Design the forearm of a robot arm: hollow, sealed to IP65, with a cable harness inside whose plugs are 17.5 mm across at the elbow end and 11.4 mm at the wrist end. The datum is where the elbow axis crosses its centreline.

At the elbow, a drive's turning face lies 86 mm to the side, with twelve M8 threads on Ø106, an 8 mm pin on that circle and a Ø80 hub 5 mm high. The fixed Ø170 drive body lies round it, set back 7 mm, with screw heads that end 1 mm behind the face. The forearm ends at 109.4 mm and holds a Ø176 × 4 mm seal.

At the far end a Ø127 wrist housing is fixed. It bears on a face 665 mm from the elbow axis and has a Ø50 centre bore, twelve M5 screws on Ø66, a 5 mm pin and a seal for Ø110.

Stops put 840 N m on the elbow and 240 N m on the wrist. Fitters need access at the elbow. A cover on a gasket closes the opening there; its bridge takes two M4 screws 146 mm apart. An M4 earth lug and an M3 cable clip are screwed on between the M8 screws, on the same circle. 500 a year.

Both ends differ, but the link between them is one smooth hollow shape, so it is a cored sand casting in A356 with a 6 mm wall. It tapers from Ø140 to Ø127, because the load falls toward the wrist and the housing there is Ø127.

The elbow end is a cup round the drive, bored Ø172, with Ø176 for the seal. Its 14 mm web takes the twelve M8 screws.

The far end is a turned nose, Ø110 and 15 mm long, with a Ø49.96 pilot. It copies the face that the wrist housing expects, so that housing needs no special version. At 7.5 kN a screw and a friction of 0.15, the twelve M5 hold 12 × 7.5 × 0.15 × 33 = 445 N m in twist. A Ø30 bore passes the plugs easily.

The elbow's bend is cut off on a slant 6 mm beyond the crossing, so a straight tool reaches the web.

CAD program (build123d, mm):

```python
"""Forearm."""

import functools
import math
from types import SimpleNamespace as Sizes
from build123d import *

FORE_L = 740
WRIST_SIDE = 280
WRIST_L = 220
SEAM_Y = 170
FORE_Y = WRIST_SIDE - WRIST_L
SHORT_LEG = 90  # of each wrist housing
SEAM_GAP = 0.6
WIDE_BRIDGE = Sizes(name="wide", span=160, legs=136, high=33, width=18, sheet=3, screw=4, posts=92, neck=70)
MIDDLE_BRIDGE = Sizes(name="middle", span=146, legs=124, high=30, width=18, sheet=3, screw=4, posts=76, neck=56)
SMALL_BRIDGE = Sizes(name="small", span=100, legs=83, high=24, width=13, sheet=2, screw=3, posts=54, neck=40)
SHOULDER = Sizes(name="Shoulder", rx=105, ry=105, x=150, y=150, full=2.7, wall=7, slant=45, lift=3, shift=0,
                 floor=53, band=3, cap=69.5, rib=(124, 112), bridge=WIDE_BRIDGE, screw=25)
ROOT = Sizes(name="Upper arm", rx=88, ry=105, x=200, y=150, full=2.55, wall=7, slant=40, lift=4, shift=-10,
             floor=42, band=3, cap=58, rib=(96, 103), bridge=WIDE_BRIDGE, screw=16)
ELBOW = Sizes(name="Elbow", rx=ROOT.rx, ry=95, x=165, y=150, full=2.5, wall=ROOT.wall, slant=43, lift=4, shift=-4,
              floor=40, band=3, cap=52, rib=(94, 88), bridge=MIDDLE_BRIDGE, screw=16)
FORE = Sizes(name="Forearm", rx=70, ry=ELBOW.ry, x=175, y=104, full=2.9, wall=6, slant=38, lift=6, shift=-12,
             floor=39, band=3, cap=61, rib=(88, 90), bridge=MIDDLE_BRIDGE, screw=16)
WRIST = Sizes(name="Wrist", rx=63.5, ry=63.5, x=87, y=87, full=2.72, wall=5, slant=45, lift=2, shift=0,
              floor=32.5, band=2.5, cap=41, rib=(74, 68), bridge=SMALL_BRIDGE, screw=12)
BENDS = {b.name: b for b in (SHOULDER, ROOT, ELBOW, FORE, WRIST)}
ROUND, CHEEKS = math.sqrt(0.5), 0.27  # fullness of a circle's quarter; what is added to it on the outer side of a bend, to square it
SPOT_FACE = 2
PILOT_PLAY = 0.04
PIN_PRESS = 0.03
XT60 = Sizes(name="XT60", title="XT60, 2-way, 30 A and 60 A peak", long=15.5, wide=8.1, high=16, top=22, pitch=7.2, grams=4)
XT30 = Sizes(name="XT30", title="XT30U, 2-way, 15 A and 30 A peak", long=10.2, wide=5.2, high=10, top=16, pitch=5, grams=1)
MEGA_FIT = Sizes(name="Mega-Fit", title="Mega-Fit, 6-way, 23 A a pin", long=18.1, wide=12.2, high=14.8, top=24, pitch=5.7, grams=5)
MICRO_FIT = Sizes(name="Micro-Fit 6-way", title="Micro-Fit 3.0, 6-way, 8.5 A a pin", long=12.6, wide=7.4, high=9.9, top=17.5, pitch=3, grams=2)
LARGE_TAIL = Sizes(name="large", journal=40, bearing=52, seal=47, end=38, bore=28, rotor_bore=46, tube=25, tube_bore=21,
                   steady=32, key=6, clip=(36, 1.75), screw=4, brake_l=22, brake_circle=80, brake_screw=30, brake_watts=20,
                   wave=(0.5, 5), tie_angle=45, board=104, board_hole=22, posts=94, plugs=43.5, power=XT60, motor=MEGA_FIT, motor_r=27,
                   rings=(44.5, 50, 66), scales=(("iC-MU200", 2, 32), ("iC-MU150", 1.5, 64)), shim=(21.5, 24), core=2.6, lead=9, lead_r=49.5,
                   heat=Sizes(x=-46, post=(15, 40), plate=8, pad=(26, 36), screws=(-56, 14), screw=60))
SMALL_TAIL = Sizes(name="small", journal=25, bearing=37, seal=32, end=24, bore=17.5, rotor_bore=31, tube=15, tube_bore=12,
                   steady=21, key=3, clip=(22.9, 1.2), screw=3, brake_l=17, brake_circle=50, brake_screw=25, brake_watts=8,
                   wave=(0.4, 4), tie_angle=67.5, board=78, board_hole=14, posts=68, plugs=31.5, power=XT30, motor=MICRO_FIT, motor_r=19.5,
                   rings=(29, 41, 55), scales=(("iC-MU", 1.28, 32), ("iC-MU", 1.28, 64)), shim=(12.5, 14), core=1.3, lead=5, lead_r=31,
                   heat=Sizes(x=-33, post=(8, 20), plate=3, pad=(17, 24), screws=(-37.5, 6), screw=50))
SIZE_40 = Sizes(size=40, ratio=120, tail=LARGE_TAIL, bearing=170, race=128, outer=(7, 29), register=138, flange=40, seam=24,
                hub=80, web=14, ledge=22, link_screws=(8, 106, 12, 25), seat_screws=(6, 158, 16, 45), unit_screw=30,
                cup=15, boss=(64, 32, 6), cup_screws=(10, 50, 8, 20), cup_pins=(6, 55), pitch=102, ring=135, spline=(48, 68), pilot=106, cord=1.5,
                ring_screws=(6, 120, 16, 30), tie_screw=80, cam=18, stator=110, rotor=82, stack=38, coil=4, can=126, brake=90)
SIZE_25 = Sizes(size=25, ratio=100, tail=SMALL_TAIL, bearing=110, race=80, outer=(5, 20), register=88, flange=27, seam=15,
                hub=50, web=8, ledge=15, link_screws=(5, 66, 12, 16), seat_screws=(4, 102, 12, 30), unit_screw=20,
                cup=10, boss=(40, 20, 3), cup_screws=(6, 30, 8, 12), cup_pins=(4, 34), pitch=63, ring=85, spline=(35, 47), pilot=65, cord=1,
                ring_screws=(4, 75, 16, 20), tie_screw=65, cam=12, stator=68, rotor=51, stack=30, coil=3, can=84, brake=56)
SIZE_32 = Sizes(**vars(SIZE_25) | dict(
    size=32, ratio=80, outer=(6, 16), register=91, flange=57, ledge=12, seat_screws=(5, 100, 16, 60), unit_screw=40,
    boss=(52, 26, 3), cup_screws=(8, 40, 8, 12), cup_pins=(5, 45), pitch=81, ring=110, spline=(38, 54), pilot=86,
    ring_screws=None, tie_screw=55, stator=85, rotor=67, can=90, brake=65))
TIE_EAR = Sizes(tip=4, root=6.5, notch=20)  # radii of the ears on size 32's bearing plate, and the notches of the ledge that let them pass
SEAL_W = 4
HUB_T = 5
CLIP = Sizes(screw=3, angle=-30, width=8, wall=1, tab=2, rim=3.5)
EARTH = Sizes(screw=4, angle=30, ring=0.8, tab=6.3, neck=5, high=13, wire=15, barrel=8)  # a double tab on each link
EARTH_EARS = {"Shoulder": [(25, 80)], "Elbow": [(25, 65)]}  # in the covers' openings
PITCH = {2.5: 0.45, 3: 0.5, 4: 0.7, 5: 0.8, 6: 1, 8: 1.25, 10: 1.5, 12: 1.75, 16: 2}
CLEAR = {3: 3.4, 4: 4.5, 5: 5.5, 6: 6.6, 8: 9, 10: 11, 12: 13.5, 16: 17.5}
POINT = math.tan(math.radians(20)) / 2  # a 140 degree drill's point, per diameter


def polar(r, angle):
    return r * math.cos(math.radians(angle)), r * math.sin(math.radians(angle))


def circle_of(d, count, start=None):
    """Evenly spaced spots; they straddle the x axis unless a start is given."""
    return [polar(d / 2, (180 / count if start is None else start) + 360 * k / count) for k in range(count)]


def frame(origin, x, z):
    return Location(Plane(origin, x_dir=x, z_dir=z))


def chamfered(profile):
    """(r, z) corners; one with a third number is chamfered by it."""
    points = []
    for k, corner in enumerate(profile):
        if len(corner) == 2:
            points.append(corner)
            continue
        for other in (profile[k - 1], profile[(k + 1) % len(profile)]):
            share = corner[2] / math.dist(corner[:2], other[:2])
            points.append((corner[0] + (other[0] - corner[0]) * share, corner[1] + (other[1] - corner[1]) * share))
    return points


def half_section(profile, at=Location()):
    with BuildSketch(Plane.XZ) as sketch:
        with BuildLine():
            Polyline(*chamfered(profile), close=True)
        make_face()
    return at * sketch.sketch


def ring(bore, outside, z0, z1):
    return [(bore / 2, z0), (outside / 2, z0), (outside / 2, z1), (bore / 2, z1)]


def holes(kind, d, spots, z0, z1, through=False, at=Location(), pitch=None):
    """A pattern that is drilled, tapped, reamed or sunk (flat-bottomed) from z0 to z1."""
    return Sizes(kind=kind, d=d, spots=spots, z0=z0, z1=z1, through=through, at=at, way=1 if z1 > z0 else -1, pitch=pitch or PITCH.get(d, 0))


def bolt_holes(size, spots, z0, z1, at=Location()):
    return holes("drill", CLEAR[size], spots, z0, z1, True, at)


def pilot_drill(h):
    """The drill that goes first: its size, and how far past the finished depth it is still full."""
    return {"tap": (round(h.d - h.pitch, 1), 2 * h.pitch), "ream": (round(h.d - 0.2, 1), 1)}.get(h.kind, (h.d, 0))


def hole_tools(patterns):
    tools = []
    for h in patterns:
        drill, more = pilot_drill(h)
        depth = abs(h.z1 - h.z0)
        steps = [(0, 0), (h.d / 2, 0), (h.d / 2, depth)]
        if h.through or h.kind == "sink":
            steps += [(0, depth)]
        else:
            steps += [(drill / 2, depth), (drill / 2, depth + more)] * bool(more) + [(0, depth + more + POINT * drill)]
        tool = Solid.revolve(half_section([(r, h.z0 + h.way * z) for r, z in steps]).face(), 360, Axis.Z)
        tools += [h.at * Pos(x, y) * tool for x, y in h.spots]
    return tools


def turned(profile, patterns=()):
    with BuildPart() as piece:
        revolve(half_section(profile), Axis.Z)
        if patterns:
            add(hole_tools(patterns), mode=Mode.SUBTRACT)
    return piece.part


def oval(inner, outer, across, back=ROUND, front=ROUND):
    """Four conic quarters through two opposite points, reaching across to each side."""
    middle = (inner + outer) / 2
    quarters = [((inner, inner + across, middle + across), front), ((middle + across, outer + across, outer), back),
                ((outer, outer - across, middle - across), back), ((middle - across, inner - across, inner), front)]
    return Face(Wire([Edge.make_bezier(*points, weights=[1, full, 1]) for points, full in quarters]))


def bend_section(b, t, wall=0):
    """The section at t, from 0 on the X leg to 1 on the Y leg, wall inside the skin."""
    rx, ry, grown = b.rx - wall, b.ry - wall, min(t / 0.625, 1)
    outer = Vector((b.x + ry) * (1 - t) ** b.full - ry, (b.y + rx) * t ** b.full - rx)
    inner = Vector((b.x - ry) * (1 - t) ** 2 + ry, (b.y - rx) * t ** 2 + rx)
    half = rx + (ry - rx) * grown ** 2 * (3 - 2 * grown)
    cheek = CHEEKS * (math.sin(2 * math.pi * t) * math.sin(math.pi * t)) ** 2
    return oval(inner, outer, Vector(0, 0, half), ROUND + cheek)


@functools.cache
def bend_body(name, wall):
    with BuildPart() as body:
        loft([bend_section(BENDS[name], k / 16, wall) for k in range(17)])
    return body.part


def cover_frame(b):
    along, out = Vector(*polar(1, -b.slant)), Vector(*polar(1, 270 - b.slant))
    return frame(out * b.lift + along * b.shift, along, out)


def end_on_x(x, kind, drive, b):
    """An end of a link: z runs into the link from its face. studs: what else is screwed to the web of a mouth."""
    return Sizes(at=frame((x, 0, 0), (0, -1, 0), (-1, 0, 0)), kind=kind, drive=drive, r=b.rx, wall=b.wall, studs=(EARTH,))


def end_on_y(y, kind, drive, b, at=Location(), studs=()):
    return Sizes(at=at * frame((0, y, 0), (1, 0, 0), (0, -1, 0)), kind=kind, drive=drive, r=b.ry, wall=b.wall, studs=studs)


FORE_LEG = SEAM_Y - FORE_Y - SEAM_GAP
FORE_LINK = Sizes(bends=[(FORE, Location(), FORE_LEG)], x=FORE_L - SHORT_LEG, tip=WRIST.rx,
                  ends=[end_on_y(FORE_LEG, "mouth", SIZE_40, FORE, studs=(EARTH, CLIP)), end_on_x(FORE_L - SHORT_LEG, "nose", SIZE_25, WRIST)])
NOSE_WALL, NOSE_BORE = 6, 30


def link_body(link, wall=0):
    """The skin as one solid, or what lies wall inside it."""
    first, tip = link.bends[0][0], link.tip - wall
    with BuildPart() as body:
        loft([bend_section(first, 0, wall), oval(Vector(link.x, tip), Vector(link.x, -tip), Vector(0, 0, tip))], ruled=True)
        for b, at, leg in link.bends:
            add(at * bend_body(b.name, wall))
            extrude(at * bend_section(b, 1, wall), leg - b.y, dir=(0, 1, 0))
    return body.part


def mouth_depth(d):
    return d.seam - SEAM_GAP


def end_depth(end):
    """How far in from its face an end is cast solid."""
    d = end.drive
    return {"mouth": mouth_depth(d) + d.web + SPOT_FACE, "seat": d.flange - d.seam + d.ledge, "nose": NOSE_WALL}[end.kind]


def ledge_bore(d):
    return (d.can if d is SIZE_32 else d.ring) + 1


def end_bores(end):
    """The machined steps of an end, from its face inward: (diameter, depth)."""
    d = end.drive
    if end.kind == "mouth":
        return [(d.bearing + 6, SEAL_W), (d.bearing + 2, mouth_depth(d)), (d.hub, end_depth(end))]
    if end.kind == "seat":
        return [(d.bearing + 1, d.flange - d.seam)] * (d.flange > d.seam) + [(ledge_bore(d), end_depth(end))]
    return []


def bore_profile(end):
    profile, z = [(0, 0)], 0
    for diameter, depth in end_bores(end):
        profile += [(diameter / 2 + 0.5, z), (diameter / 2, z + 0.5), (diameter / 2, depth)]
        z = depth
    return profile + [(0, z)]


def nose_profile(d):
    return [(NOSE_BORE / 2, 1), (d.bearing / 2, 1), (d.bearing / 2, -d.seam, 0.5), ((d.hub - PILOT_PLAY) / 2, -d.seam),
            ((d.hub - PILOT_PLAY) / 2, -d.seam - HUB_T, 0.5), (NOSE_BORE / 2, -d.seam - HUB_T)]


def bulkhead(end):
    """What is cast solid at an end; it runs into the wall on a slope."""
    depth, r = end_depth(end), end.r - end.wall
    return end.at * turned([(0, -1), (r + 30, -1), (r + 30, max(depth - 11, 0)), (r + 1, depth + 5), (r - 4, depth), (0, depth)])


def dowel_spot(d):
    return [(d.link_screws[1] / 2, 0)]


def web_spot(d, angle):
    return polar(d.link_screws[1] / 2, angle)


def end_holes(end):
    d, depth = end.drive, end_depth(end)
    size, circle, count, length = d.seat_screws if end.kind == "seat" else d.link_screws
    spots = circle_of(circle, count)
    if end.kind == "seat":
        through = d is SIZE_32
        return [holes("tap", size, seat_spots(d), d.flange - d.seam, depth if through else d.outer[0] + length - d.seam + 2 * PITCH[size], through, end.at)]
    if end.kind == "nose":
        return [holes("tap", size, spots, -d.seam, 10 - d.seam, at=end.at),
                holes("ream", size - PIN_PRESS, dowel_spot(d), -d.seam, size - d.seam, at=end.at)]
    return [bolt_holes(size, spots, mouth_depth(d), depth, end.at), holes("ream", size, dowel_spot(d), mouth_depth(d), depth, True, end.at),
            *[holes("tap", stud.screw, [web_spot(d, stud.angle)], mouth_depth(d), depth, True, end.at) for stud in end.studs],
            holes("sink", round(2.25 * size), spots + [web_spot(d, stud.angle) for stud in end.studs], depth + 1, depth - SPOT_FACE, at=end.at)]


def ledge_notches(end):
    """The bearing plate's ears and the tie screws pass here."""
    d = end.drive
    return holes("sink", TIE_EAR.notch, circle_of(d.can, d.seat_screws[2])[::4], d.flange - d.seam, end_depth(end) + 1, True, end.at)


def bridge_spots(bridge):
    return [(0, bridge.span / 2), (0, -bridge.span / 2)]


def ear_spots(b):
    return bridge_spots(b.bridge) + EARTH_EARS.get(b.name, [])


def lug_holes(b, at):
    return [holes("tap", b.bridge.screw, ear_spots(b), 0, -10, at=at * cover_frame(b))]


def lugs(b):
    """Two ears inside the cover's opening, for its bridge; shoulder and elbow have a third for their earth."""
    with BuildPart() as ears:
        for x, y in ear_spots(b):
            side = math.copysign(1, y)
            root = Plane((x, y - side * (b.bridge.screw + 2), -4), x_dir=(1, 0, 0), z_dir=(0, side, 0))
            with BuildSketch(root):
                RectangleRounded(b.bridge.width - 2, 22, 3)
            extrude(amount=30, taper=-3)
    return ears.part


def link_room(link):
    with BuildPart() as room:
        add(link_body(link, link.bends[0][0].wall))
        add([bulkhead(end) for end in link.ends], mode=Mode.SUBTRACT)
        add([at * cover_frame(b) * lugs(b) for b, at, _ in link.bends], mode=Mode.SUBTRACT)
    return room.part


def screw_spots(screws):
    return circle_of(screws[1], screws[2])


def plate_spots(d):
    return screw_spots(d.seat_screws)[::4] if d is SIZE_32 else circle_of((d.stator + d.can) / 2, 4, d.tail.tie_angle)


def seat_spots(d):
    return [spot for spot in screw_spots(d.seat_screws) if spot not in plate_spots(d)]


link = FORE_LINK

with BuildPart() as piece:
    add(link_body(link))
    add(link_room(link), mode=Mode.SUBTRACT)
    for b, at, _ in link.bends:
        with BuildSketch(Plane(at * cover_frame(b))):
            Rectangle(4 * b.ry, 3 * b.ry)
        extrude(amount=b.ry, mode=Mode.SUBTRACT)
        add(hole_tools(lug_holes(b, at)), mode=Mode.SUBTRACT)
    for end in link.ends:
        if end.kind == "nose":
            add(end.at * turned(nose_profile(end.drive)))
            add(end.at * turned(ring(0, NOSE_BORE, -1, NOSE_WALL + 1)), mode=Mode.SUBTRACT)
        else:
            add(end.at * turned(bore_profile(end)), mode=Mode.SUBTRACT)
        add(hole_tools(end_holes(end)), mode=Mode.SUBTRACT)
        if end.drive is SIZE_32:
            add(hole_tools([ledge_notches(end)]), mode=Mode.SUBTRACT)

result = piece.part
```
